Behind each jaw of a reel gripper, this part slides 20 mm and carries a steel lip under the reel's rim. It is led by two 10 mm pins, 20 mm apart, which stand 70 mm out of the jaw's back. A cylinder 52 mm square and 49.5 mm high, centred 50 mm behind the pins, moves it from a rod with an M8 thread, whose end is 56.5 mm above the jaw's back when shut; it pulls with 633 N and pushes with 754 N. The lip lies 47 mm ahead of the pins on two M6 screws, 30 mm apart and 11 mm above the jaw's back when shut, and can take 294 N forward at its tip, 45 mm inward of those screws. A sensing valve with an M16 × 1 thread sits 36 mm ahead of the pins. Side walls stand 54 mm apart, with 4 mm tubes passing on both sides behind the pins; 36 are needed a year.

The pull comes from behind the pins and the lip's resistance from ahead of them, so the finger tends to tip and jam. Long guidance answers that: it is 48 mm high at the pins, with 12 mm H7 seats for two composite bushes on each pin, their centres 32 mm apart.

A tail reaches back over the cylinder to its rod. It is 24 mm wide and 7 mm thick, and where its fillet starts, 754 N × 18 mm / 196 mm³ gives about 70 MPa. Alloy 7075 carries that easily and keeps the head light.

At the front the body is 44 mm wide, enough for the lip's two M6 threads, 16 mm deep, and for the M16 × 1 thread between pins and lip. From 10 mm behind the pins it narrows to 24 mm, so the tubes pass on both sides. Profile and narrow tail are milled from the sides, and both bush seats are reamed in one set-up to stay parallel.

The model, in FreeCAD:

```python
"""Finger. Runs on the jaw's two pins, at y = -62, and carries lip and feeler (the sensing valve) toward -y.

The bushes start at z = 0, its underside, which lies 2 mm above the jaw's back when shut.
"""

import math

import FreeCAD as App
import Part
from FreeCAD import Vector

LEAD = 0.5  # lead-in chamfer of bores, spigots and shaft ends
PITCH = {4: 0.7, 5: 0.8, 6: 1, 8: 1.25, 10: 1.5, 12: 1.75, 16: 2}  # ISO metric coarse
CLEAR = {4: 4.5, 5: 5.5, 6: 6.6, 8: 9, 10: 11, 12: 13.5}  # ISO 273 medium
LINK_BORE = 12
JAW_IN = 628
JAW_T = 12
JAW_OUT = JAW_IN + JAW_T
CLAMP_Y = -12
CLAMP_STROKE = 20
CLAMP_L = 49.5
CLAMP_WH = 7
LIP_FRONT = -115
LIP_T = 6
LIP_TIP = 626
LIP_L = 56
LIP_SCREW_X = 15
LIP_SCREW_R = 671
LIP_TAP = 16
FINGER_FRONT, FINGER_W, FINGER_H, FINGER_IN = LIP_FRONT + LIP_T, 44, 48, JAW_OUT + CLAMP_STROKE + 2
FINGER_TAIL, FINGER_TAIL_T, FINGER_TAIL_W = JAW_OUT + CLAMP_L + CLAMP_WH + CLAMP_STROKE, 7, 24
FINGER_PIN_X = 10
FINGER_PIN_Y = -62
FINGER_NECK = FINGER_PIN_Y + 10  # behind it the finger is narrow, and the feeler's tubes pass on both sides
FEELER_Y = -98
FEELER_THREAD = (16, 1)
UP, DOWN, REAR = Vector(0, 0, 1), Vector(0, 0, -1), Vector(0, 1, 0)
SIDES = (-1, 1)


def hole(mouth, way, d, depth, lead=0):
    """The cutter of a hole that runs from its mouth along way."""
    cutter = Part.makeCylinder(d / 2, depth, mouth, way)
    if lead:
        cutter = cutter.fuse(Part.makeCone(d / 2 + lead, d / 2, lead, mouth, way))
    return cutter


def tapped(mouth, way, d, depth):
    """A blind thread, drilled three pitches deeper."""
    pitch = PITCH[d]
    return hole(mouth, way, d, depth).fuse(hole(mouth, way, round(d - pitch, 1), depth + 3 * pitch))


def outline(*corners):
    """A polygon in the YZ plane; a third number rounds that corner."""
    points = [Vector(0, c[0], c[1]) for c in corners]
    edges = []
    starts, ends, arcs = [], [], []
    for i, corner in enumerate(corners):
        p = points[i]
        start, end, arc = p, p, None
        if len(corner) == 3:
            radius = corner[2]
            back = (points[i - 1] - p).normalize()
            ahead = (points[(i + 1) % len(points)] - p).normalize()
            half = back.getAngle(ahead) / 2
            reach = radius / math.tan(half)
            start, end = p + back * reach, p + ahead * reach
            middle = p + (back + ahead).normalize() * (radius / math.sin(half) - radius)
            arc = Part.Arc(start, middle, end).toShape()
        starts.append(start)
        ends.append(end)
        arcs.append(arc)
    for i, arc in enumerate(arcs):
        if arc:
            edges.append(arc)
        edges.append(Part.LineSegment(ends[i], starts[(i + 1) % len(starts)]).toShape())
    return Part.Face(Part.Wire(edges))


def finger_side():
    """The finger seen from the side: y, and the height above its seat."""
    tail, heel, end = FINGER_TAIL - FINGER_IN, FINGER_PIN_Y + 14, CLAMP_Y + 12
    return outline((FINGER_FRONT, 0), (heel, 0, 2), (heel + 10, tail, 10), (end, tail), (end, tail + FINGER_TAIL_T, 2), (heel + 6, tail + FINGER_TAIL_T, 8),
                   (heel - 2, FINGER_H, 9), (FINGER_PIN_Y - 12, FINGER_H, 12), (FINGER_FRONT, LIP_TIP + LIP_L - FINGER_IN))


high = FINGER_TAIL + FINGER_TAIL_T - FINGER_IN
finger = finger_side().translated(Vector(-FINGER_W / 2, 0, 0)).extrude(Vector(FINGER_W, 0, 0))

cutters = []
for side in SIDES:
    middle = side * (FINGER_TAIL_W + FINGER_W) / 2
    cutters.append(Part.makeBox(FINGER_W, -FINGER_FRONT, high, Vector(middle - FINGER_W / 2, FINGER_NECK, 0)))
for side in SIDES:
    cutters.append(hole(Vector(side * FINGER_PIN_X, FINGER_PIN_Y, 0), UP, LINK_BORE, FINGER_H, LEAD))  # H7
cutters.append(hole(Vector(0, FEELER_Y, 0), UP, FEELER_THREAD[0], FINGER_H))
for side in SIDES:
    cutters.append(tapped(Vector(side * LIP_SCREW_X, FINGER_FRONT, LIP_SCREW_R - FINGER_IN), REAR, 6, LIP_TAP))
cutters.append(hole(Vector(0, CLAMP_Y, high), DOWN, CLEAR[8], FINGER_TAIL_T))

for cutter in cutters:
    finger = finger.cut(cutter)

result = finger.removeSplitter()
Part.show(result)
```
